Background: the screws that join a robot's lower arm to its shoulder reducer lie in a round well in the arm's outer side. A lid closes the well against spatter and fingers.

- The well's mouth has a recess 132 mm across and 3 mm deep, with a flat ledge inward to about 110 mm. Round the arm's end, for more than half the circle, the recess runs out through the arm's rounded edge: it has no wall there, and the ledge ends 63.4 mm from the middle.
- Three M4 threads in the ledge, on a 119 mm circle, at 90°, 210° and 330°, with 90° pointing along the arm.
- Nothing inside comes within 30 mm of the ledge.
- Cables pass outside, so nothing may stand more than 2 mm above the arm's surface.
- No load but a knock; removed for service.
- IP40; 400 a year.

A flat disc is enough, since nothing presses on it. It is laser-cut from 2 mm DC01: stiff over the 110 mm opening, cheap, and safe against hot spatter, which would mark a plastic lid.

At 130 mm across, it drops into the recess with 1 mm to the wall and still lies on about 10 mm of ledge. Round the arm's end, where there is no wall, it lies on 9 mm, and its edge juts 1.6 mm past the ledge and stands up to 3.2 mm above the rounding. No straight gap leads inside. The whole disc, with that edge, stays 1 mm below the level of the arm's flat outer face. Low button heads, 2.2 mm high, then stand only 1.2 mm proud of that face, and cables slide over them.

Round the arm's end, which cables cross too, the lid misses the limit of 2 mm above the arm's surface: the disc's edge stands up to 3.2 mm above the rounding, and the two screw heads there about 3 mm. The arm must change, not the lid. With its outer edge rounded by 8 mm there instead of 18, the recess has a wall all round, the disc lies below the surface, and the heads stand 1.2 mm above it.

Three 4.5 mm holes take the M4 screws, with 3.2 mm of metal outside each. Three screws also hold a slightly uneven disc flat on its ledge. Tumbling takes the burr off the edge, and paint protects the steel.

CAD program (FreeCAD, mm):

```python
"""Shoulder lid."""

import math

import FreeCAD as App
import Part
from FreeCAD import Vector

CENTRE = (0, 0)
CLEAR = {3: 3.4, 4: 4.5, 5: 5.5, 6: 6.6, 8: 9, 10: 11, 12: 13.5, 16: 18.5, 20: 22}


def polar(radius, angle, about=CENTRE):
    return about[0] + radius * math.cos(math.radians(angle)), about[1] + radius * math.sin(math.radians(angle))


def ring(radius, count, start=0, about=CENTRE):
    return [polar(radius, start + 360 * k / count, about) for k in range(count)]


BOX_T = 2
SHOULDER_COVER = 130
SHOULDER_COVER_SCREWS = ring(59.5, 3, 90)

lid = Part.makeCylinder(SHOULDER_COVER / 2, BOX_T)
holes = [Part.makeCylinder(CLEAR[4] / 2, BOX_T + 2, Vector(u, v, -1)) for u, v in SHOULDER_COVER_SCREWS]

result = lid.cut(holes)
Part.show(result)
```
